Turning this screw by hand sets the diameter that a boring head cuts. All distances are from its thrust face, which runs against a retainer with a 13 mm bore, 4.4 mm thick. Behind the face, a pocket 20.3 mm across and 3.6 mm deep also holds a disc spring (20 × 10.2 mm, 1.1 mm high when fitted) that pushes the screw forward with 500 N. Further back come an 11 mm passage and a bronze nut, M10×0.5 and 20 mm long, which travels between 21 and 69.5 mm, where a wall ends the space. In front, a dial with an 11 mm bore, 5.5 mm deep, is pressed on against a shoulder 5 mm from the face; a 6 mm hexagon key passes through it. Normal drag is 300 N, but 10 N·m on the key against a stop gives about 7 kN at a friction of 0.1. Only the nut may fix the screw's sideways position. Quantity: 2,000 a year.

A fine thread that slides under load needs a hard skin and a tough core, so the screw is turned from 42CrMo4, ground, nitrided and lapped. The case is only about 0.08 mm deep, because the teeth are 0.3 mm high.

- **Collar:** 18 mm across and 2.5 mm thick, which leaves 1.1 mm of the pocket for the spring. At 7 kN it shears at 7,000 / (π × 12.8 × 2.5) = 70 MPa.
- **Thread:** it ends 69 mm back, 0.5 mm short of the wall. The 9 mm relief behind the collar is the thinnest section, with 7,000 / 64 = 110 MPa.
- **Journal:** 12.8 mm in the 13 mm bore, so the screw can follow its nut.
- **Dial seat:** 11.025 mm, a press fit, ending 1 mm short of the dial's floor.
- **Socket:** 6.05 mm across flats and 6 mm deep, with 2 mm more bored below as chip room.

The model, in build123d:

```python
"""Lead screw."""

from build123d import *

BREAK = 0.5
PRESS = 0.025
LEAD_M = 10
LEAD_L = 69
LEAD_RELIEF_D = 9
LEAD_RELIEF_W = 2
COLLAR_D, COLLAR_L = 18, 2.5  # a disc spring holds it against the retainer, with no end play
JOURNAL_D, JOURNAL_L, FLOAT = 13, 5, 0.2  # the screw floats sideways to follow its nut
SEAT_D, SEAT_L, PULLER_GAP = 11, 5.5, 1  # the dial's press seat
LEAD_TOP = JOURNAL_L + SEAT_L - PULLER_GAP
HEX_AF, HEX_DEPTH, HEX_HOLE_D, HEX_HOLE_DEPTH = 6.05, 6, 6.1, 8  # takes an ISO 2936 key of 6


def profile(plane, *corners):
    """A sketch of straight lines."""
    with BuildSketch(plane) as sketch:
        with BuildLine():
            Polyline(*corners, close=True)
        make_face()
    return sketch.sketch


def hex_socket(across_flats, top, depth):
    with BuildSketch(Plane.XY.offset(top)) as hexagon:
        RegularPolygon(across_flats / 2, 6, major_radius=False)
    extrude(hexagon.sketch, -depth, mode=Mode.SUBTRACT)


lead, relief, collar = LEAD_M / 2, LEAD_RELIEF_D / 2, COLLAR_D / 2
journal, dial_seat = (JOURNAL_D - FLOAT) / 2, (SEAT_D + PRESS) / 2
with BuildPart() as screw:
    revolve(profile(
        Plane.XZ, (0, -LEAD_L), (lead, -LEAD_L), (lead, -COLLAR_L - LEAD_RELIEF_W), (relief, -COLLAR_L - LEAD_RELIEF_W),
        (relief, -COLLAR_L), (collar, -COLLAR_L), (collar, 0), (journal, 0), (journal, JOURNAL_L),
        (dial_seat, JOURNAL_L), (dial_seat, LEAD_TOP), (0, LEAD_TOP)), Axis.Z)
    rims = screw.edges().filter_by(GeomType.CIRCLE).sort_by(Axis.Z)
    chamfer([rims[0], rims[-1]], BREAK)
    with Locations((0, 0, LEAD_TOP)):
        Hole(HEX_HOLE_D / 2, HEX_HOLE_DEPTH)
    hex_socket(HEX_AF, LEAD_TOP, HEX_DEPTH)

result = screw.part
```
